A nylon track sprocket has to be fixed to a gearmotor's output shaft, and this part joins them. Measure outward from the shaft's shoulder.

The shaft is 20 mm in diameter and ends at 48 mm, with an M8 thread in its end for a screw and a 32 mm washer. It has a 6 x 6 x 36 mm key to DIN 6885. The sprocket's 4 mm web sits with its inner face at 38 mm. It has a 36.2 mm bore and five 6.4 mm holes on a 50 mm circle. A 3 mm steel ring with a 36.5 mm bore lies on the web's outer side, under the screw heads.

Peak torque is 55 N m in both directions, with frequent reversals. It is exposed to mud. We need 800 a year.

Torque has to pass from a small steel key into soft plastic, so the hub is C45 with a wide flange. The key projects about 2.5 mm into it over 30 mm of straight length: 5,500 N / 75 mm² = 73 MPa. At the flange, five M6 screws on the 50 mm circle share 2,200 N, or 440 N each.

It is turned from round bar: a 36 mm body, 50 mm long, with a 64 mm flange 8 mm thick, tapped through. Beyond the flange the body runs on for 12 mm and centres both the sprocket and the ring.

The hub ends 2 mm past the shaft, so the end washer presses it against the shoulder and not against the shaft. The keyway runs right through, so that it can be broached.

CAD program (CadQuery, mm):

```python
"""Sprocket hub. z = 0 is the face that carries the sprocket."""

import cadquery as cq

LEAD_IN = 0.5
HUB_D, HUB_LENGTH, HUB_PILOT, FLANGE_D, FLANGE = 36, 50, 12, 64, 8
HUB_SCREWS = 5
HUB_PCD = 50
SHAFT_D = 20
KEY = 6
KEYWAY_TO = 12.8

flange = cq.Workplane("XY").circle(FLANGE_D / 2).extrude(-FLANGE)
keyway = cq.Workplane("XY").box(KEYWAY_TO, KEY, 2 * HUB_LENGTH, centered=(False, True, True))
screws = (
    cq.Workplane("XY")
    .polarArray(HUB_PCD / 2, 0, 360, HUB_SCREWS)
    .circle(6 / 2)
    .extrude(-FLANGE)
)

hub = (
    cq.Workplane("XY", origin=(0, 0, HUB_PILOT))
    .circle(HUB_D / 2)
    .extrude(-HUB_LENGTH)
    .union(flange)
    .faces(">Z")
    .workplane(origin=(0, 0, HUB_PILOT))
    .hole(SHAFT_D)
)
rims = cq.selectors.StringSyntaxSelector("<Z or >Z") + cq.selectors.RadiusNthSelector(-1)
hub = hub.edges(rims).chamfer(LEAD_IN).cut(keyway).cut(screws)

result = hub
```
